Front end of a quadcopter styled as a sports car: it should show a lit grille and headlamps, and it takes the bump when a chair leg comes between the front rotors, whose blades reach 70 mm further forward.

Requirements, in mm (x from the centre plane, y toward the tail, z up):

- Follow the body's plan outline, which has its corners at (0, -79.8), (±15.8, -77.9), (±27.9, -70.2) and (±30.3, -52), rounded to radii of 100, 4, 4 and 80.
- Behind, meet the shells' edge at y -66 at z 43. That edge leans forward 3° above and below this height.
- Above, fit under the bonnet's edge at z 47.6.
- Below, pass around a floor that lies 2.5 inside the outline, from z 31.5 to 32.9.
- A clear light piece sits behind it and carries it. That piece lies 1.6 inside the outline, from z 37 to 47. Its bars fill the lamp openings from behind, with 0.1 play on each side.
- 100,000 a year.

The face is all openings that look forward, so I mould it in ABS and draw it forward. The cavity then forms every lamp opening without slides. Straight sides on the openings and the headlamp recesses would drag on the cavity as the mould opens, so they widen by 1° toward the front. The wall's back lies 7.7 mm further forward at the grille's middle than at the light line's ends, and draft from one flat plane would loosen the clear bars there by 0.13 mm a side. The grille, the square lamps and the light line's ends therefore each take their size close to the wall's own back. The bars keep their 0.1 mm of play there, and 0.13 mm at most, and the draft moves no edge by more than 0.06 mm.

The wall is 1.25 mm thick around the lamps and ends 0.1 mm short of the clear piece, for cement. Low down, a bumper lip 2 mm thick stands out around the floor's edge. The rear edge keeps 0.15 mm from the shells and leans as they do.

The grille has eight slots, 1.5 mm wide at 2.8 mm pitch, which leaves bars of 1.3 mm and a wider one in the middle. A light line just over 1.5 mm high runs under the grille, up beside it and out over both headlamps. It almost cuts the grille free: only a 1.1 mm band along the top and the corners beyond x = ±25.6 hold it. The cemented clear piece therefore has to stiffen it. Each headlamp sits in a recess 0.3 mm deep.

The model, in FreeCAD:

```python
"""Nose."""

import math
import FreeCAD as App
import Part
from FreeCAD import Vector

DRAFT = 1.0
LEAST_DRAFT = 0.6
SHUT_DRAFT = 3.0
GLUE = 0.1
FRONT_Z = 30
CAP_LOW = 13
HULL = [(0, -79.8, 100), (15.8, -77.9, 4), (27.9, -70.2, 4), (30.3, -52, 80), (30.6, -27.5, 7), (21.8, -20.5, 5), (19.8, 6, 200), (19.3, 52.4, 4), (0, 54.7, 110)]
NOSE_Y, NOSE_TOP, NOSE_PLAY = -66, 47.6, 0.15
LEDGE_LOW = 31.5
FRONT_SEAM = FRONT_Z + CAP_LOW
GRILLE_PITCH, GRILLE_W, GRILLE_LOW, GRILLE_TOP = 2.8, 1.45, 40.2, 46.2
GRILLE_BACK, LAMP_BACK = 76.5, 69.9  # how far forward the wall's back lies beside the grille, and at the square lamps' outer edge
LIGHT_STRIP = [(0, 37.5), (14.4, 37.5, 1), (16.62, 41, 3), (17.42, 44.67, 0.8), (25.72, 44.58, 0.5), (25.72, 46.32, 0.5), (14.3, 46.2, 1), (13.1, 39, 0.5), (0, 39)]  # (x, z) at GRILLE_BACK; the draft brings the ends to x 25.6, z 44.7 and 46.2 at the wall's back
FRONT = App.Placement(Vector(0, 0, 0), App.Rotation(Vector(1, 0, 0), 90))  # outlines of (x, z), raised along -y
FAR = 120


def slope(degrees):
    return math.tan(math.radians(degrees))


def rect(x0, x1, y0, y1, r=0):
    return [(x0, y0, r), (x1, y0, r), (x1, y1, r), (x0, y1, r)]


def centred(w, h, r=0, x=0, y=0):
    return rect(x - w / 2, x + w / 2, y - h / 2, y + h / 2, r)


def whole(half):
    """A symmetric outline from its right half; a point on the axis stays only if it is a rounded crown."""
    return [p for p in half if p[0] or len(p) > 2] + [(-p[0], *p[1:]) for p in half[::-1] if p[0]]


def ring(points, z=0, inset=0):
    """The lines and arcs of an outline of (x, y, corner radius), drawn in by inset, at height z."""
    spots = [Vector(p[0], p[1], z) for p in points]
    hand = math.copysign(1, sum(a.cross(b).z for a, b in zip(spots, spots[1:] + spots[:1])))
    corners = []
    for k, p in enumerate(spots):
        a = (p - spots[k - 1]).normalize()
        b = (spots[(k + 1) % len(spots)] - p).normalize()
        turn = math.atan2(a.cross(b).z, a.dot(b))
        bisector = Vector(0, 0, 1).cross(a + b).normalize()
        p = p + bisector * (hand * inset / math.cos(turn / 2))
        r = points[k][2] if len(points[k]) > 2 else 0
        if r:
            r = max(r - inset * hand * math.copysign(1, turn), 0.15)
        run = r * abs(math.tan(turn / 2))
        middle = p + bisector * math.copysign(r / math.cos(turn / 2) - r, turn) if r else None
        corners.append((p - a * run, middle, p + b * run))
    edges = []
    for (start, middle, end), after in zip(corners, corners[1:] + corners[:1]):
        if middle is not None:
            edges.append(Part.Arc(start, middle, end).toShape())
        edges.append(Part.LineSegment(end, after[0]).toShape())
    return edges


def flank(a, b):
    """The flat, cylindrical or conical face between two matching edges."""
    a0, a1 = a.valueAt(a.FirstParameter), a.valueAt(a.LastParameter)
    b0, b1 = b.valueAt(b.FirstParameter), b.valueAt(b.LastParameter)
    if isinstance(a.Curve, Part.Circle):
        angle = math.degrees(a.LastParameter - a.FirstParameter)
        return Part.LineSegment(a0, b0).toShape().revolve(a.Curve.Center, a.Curve.Axis, angle)
    return Part.Face(Part.makePolygon([a0, a1, b1, b0, a0]))


def stack(points, *levels):
    """A solid through an outline at several (height, inset)."""
    rings = [ring(points, z, inset) for z, inset in levels]
    flanks = [flank(a, b) for low, high in zip(rings, rings[1:]) for a, b in zip(low, high)]
    skin = Part.Compound([Part.Face(Part.Wire(rings[0])), *flanks, Part.Face(Part.Wire(rings[-1]))])
    skin.sewShape()
    return Part.makeSolid(skin.Shells[0])


def block(points, z0, z1, draft=0, inset=0, at=None):
    """An outline raised from z0 to z1, and narrowing on its way by the draft."""
    solid = stack(points, (z0, inset), (z1, inset + abs(z1 - z0) * slope(draft)))
    if at is not None:
        solid.Placement = at
    return solid


def across(profile, half=FAR):
    """A side profile of (y, z), drawn right across the craft."""
    points = [Vector(-half, y, z) for y, z in profile]
    return Part.Face(Part.makePolygon(points + points[:1])).extrude(Vector(2 * half, 0, 0))


def pair(*outlines):
    """Outlines of the left side with their mirror images."""
    return [*outlines, *([(-p[0], *p[1:]) for p in o[::-1]] for o in outlines)]


def nose_edge(z, gap=0.0):
    """(y, z) on the joint between the nose and the shells, which leans forward above and below their seam."""
    return NOSE_Y - gap - abs(z - FRONT_SEAM) * slope(SHUT_DRAFT), z


def nose_lights():
    """The light strip, the grille's eight slots and the two square lamps, drawn along y and widening toward the front."""
    slots = [centred(GRILLE_W, GRILLE_TOP - GRILLE_LOW, 0.55, k * GRILLE_PITCH, (GRILLE_TOP + GRILLE_LOW) / 2) for k in (-4, -3, -2, -1, 1, 2, 3, 4)]
    lamps = [centred(2.8, 3.4, 0.5, s * 24.2, 40.4) for s in (1, -1)]
    openings = [(o, GRILLE_BACK) for o in (whole(LIGHT_STRIP), *slots)] + [(o, LAMP_BACK) for o in lamps]
    return [block(o, 69, 82, -DRAFT, (back - 69) * slope(DRAFT), FRONT) for o, back in openings]


def nose_room():
    return stack(whole(HULL), (0, 2.4), (35, 2.4), (36.8, 1.5), (80, 1.5))


def make_nose():
    rise = 15 * slope(LEAST_DRAFT)
    nose = stack(whole(HULL), (31, 1.7), (32.4, 0.4), (33.4, 0.4), (34, 1.1), (35, 1.1), (36.6, 0.25), (48, 0.25))
    nose = nose.common(across([*(nose_edge(z, NOSE_PLAY) for z in (LEDGE_LOW - 0.1, FRONT_SEAM, NOSE_TOP - GLUE)), (NOSE_Y - 15, NOSE_TOP - GLUE - rise), (NOSE_Y - 15, LEDGE_LOW - 0.1 + rise)]))
    nose = nose.cut(nose_room())
    # Headlamp recesses; the inset of 0.1 offsets their draft at mid-length
    core = block(whole(HULL), 30, 50, inset=0.55)
    for o in pair([(16.9, 37.7, 0.3), (26.3, 37.7, 0.6), (26.3, 43.4, 0.6), (18.6, 43.4, 0.6)]):
        nose = nose.cut(block(o, 68, 82, -DRAFT, 0.1, FRONT).cut(core))
    for light in nose_lights():
        nose = nose.cut(light)
    return nose.removeSplitter()


result = make_nose()
Part.show(result)
```
